This part closes the top of an indoor wall cabinet, 400 mm wide, on which pipes may drip; 1,500 are needed a year. Measured from the wall, the back panel's inside face is at 1.2 mm and the side walls, 397.6 mm apart inside, end at 179.5 mm. There each side turns inward as a 25 mm frame, then forward to 193 mm (194 mm on the lock side), and ends in an 8 mm lip flared 60 degrees outward; the roof must continue this section round the corners. The unsealed door's inside face is at 198.8 mm and its 15 mm skirt covers the opening. The door shuts on the lock-side lip and must touch nothing else. The roof is joined permanently to back and sides, and carries only its share of the cabinet's stiffness.

The roof has to carry the drip channel across the top, so I fold its front edge to the same frame, neck and flared lip as the sides. Water that gets past the door's skirt lands in this channel and runs to the sides. The lip stops 1 mm short of the door, which leaves the lock-side lip as the only stop.

It is one laser-cut blank of 1.21 mm DC01, folded with a 1.2 mm inside radius throughout. Flanges 14 mm deep turn down inside the side walls and the back, wide enough for spot welds. The gutter's ends are mitred to meet those of the sides, and the flanges stop short of the corners so that the bends don't collide. Powder coating follows welding, so the weld marks and mitres are covered too. Powder alone wouldn't keep drips out, though: the folds leave openings up to 2.4 mm wide at the roof's four corners, and water would seep through the mitres and between the spot welds. So before coating, I have the corners and mitres TIG-welded shut with filler wire, and then the laps along the sides and back closed with a seam sealer that withstands the oven. The welds on the lip are ground flush, because the door clears it by only 1 mm.

The model, in build123d:

```python
"""Roof, as seen from the front: x to the right, y up from the cabinet's mid-height, z forward from the wall."""

from itertools import pairwise
from math import cos, radians, sin
from build123d import *

THIN = 1.21
BEND = 1.2
WIDTH = 400
HEIGHT = 500
DEPTH = 200
BODY_DEPTH = 179.5
DOOR_INSIDE = DEPTH - THIN
FRAME, LIP, FLARE, LAP = 25, 8, 60, 14
LIP_KNEE = DOOR_INSIDE - THIN / 2 * sin(radians(FLARE)) - LIP * cos(radians(FLARE))
DOOR_GAP = 1
CUT = Mode.SUBTRACT


def block(xs, ys, zs, mode=Mode.ADD):
    """A box between limits; a single number is a centred size."""
    limits = [sorted(v) if isinstance(v, tuple) else (-v / 2, v / 2) for v in (xs, ys, zs)]
    with Locations(tuple((a + b) / 2 for a, b in limits)):
        Box(*(b - a for a, b in limits), mode=mode)


def prism(sketch, z0, z1, plane=Plane.XY, **options):
    extrude(plane.offset(z0) * sketch, amount=z1 - z0, dir=plane.z_dir, **options)


def polar(r, angle):
    return r * cos(radians(angle)), r * sin(radians(angle))


def folded(path, gauge, radius):
    """The section of a sheet that is bent along this centre line."""
    points = [Vector(p) for p in path]
    ways = [(b - a).normalized() for a, b in pairwise(points)]
    lefts = [Vector(-w.Y, w.X) for w in (ways[0], *ways, ways[-1])]
    mitres = [(a + b) * (gauge / 2 / (1 + a.dot(b))) for a, b in pairwise(lefts)]
    with BuildSketch() as section:
        Polygon(*[p - m for p, m in zip(points, mitres)], *[p + m for p, m in zip(points, mitres)][::-1], align=None)
        for corner, mitre, (a, b) in zip(points[1:], mitres[1:], pairwise(ways)):
            inward = mitre if a.cross(b).Z > 0 else -mitre
            fillet(section.vertices().sort_by_distance(corner + inward)[0], radius)
            fillet(section.vertices().sort_by_distance(corner - inward)[0], radius + gauge)
    return section.sketch


def channel(half, face, ends, gauge, radius):
    """A U section by its outside: half its width, the level of its web's face, and where its two legs end."""
    x, web = half - gauge / 2, face + (gauge if ends[0] > face else -gauge) / 2
    return folded([(-x, ends[0]), (-x, web), (x, web), (x, ends[1])], gauge, radius)


def gutter(half, gap=DOOR_GAP):
    """Centre line of the frame, neck and flared lip at the front of a wall."""
    neck, front, knee = half - FRAME + THIN / 2, BODY_DEPTH - THIN / 2, LIP_KNEE - gap
    rise, reach = polar(LIP, FLARE)
    return [(half - THIN / 2, front), (neck, front), (neck, knee), (neck + reach, knee + rise)]


def gutter_mitres(half, span, gap=DOOR_GAP):
    """What is cut from both ends of a gutter so that it meets its neighbours."""
    x, y, knee, relief = half - FRAME, span - FRAME, LIP_KNEE - gap, THIN + BEND
    rise, reach = polar(1, FLARE)
    with BuildPart() as waste:
        with BuildSketch(Plane.XY.offset(BODY_DEPTH - THIN)):
            Polygon((x + relief, y + relief - 0.15), (half - relief, span - relief - 0.15), (half - relief, span), (x + relief, span), align=None)
        extrude(amount=THIN)
        block((x - 1, x + relief), (y, span), (BODY_DEPTH - 2, knee - 1))
        with BuildSketch(Plane((x + THIN / 2, 0, knee), x_dir=(reach, 0, rise), z_dir=(-rise, 0, reach))):
            Polygon((-3, y), (1.5, y), (1.5, y + 1.2), (LIP, y + LIP * reach), (LIP, span), (-3, span), align=None)
        extrude(amount=3, both=True)
        mirror(about=Plane.XZ)
    return waste.part


inner, top, relief = WIDTH / 2 - THIN, HEIGHT / 2, THIN + BEND
with BuildPart() as roof:
    rear = [(top - LAP, 1.5 * THIN), (top - THIN / 2, 1.5 * THIN)]
    prism(folded(rear + gutter(top), THIN, BEND), relief - inner, inner - relief, Plane.YZ)
    add(gutter_mitres(top, WIDTH / 2).rotate(Axis.Z, 90), mode=CUT)  # mitres and corners are TIG-welded shut
    prism(channel(inner, top, (top - LAP,) * 2, THIN, BEND), THIN + relief, BODY_DEPTH - relief)  # laps are spot-welded, then sealed

result = roof.part
```
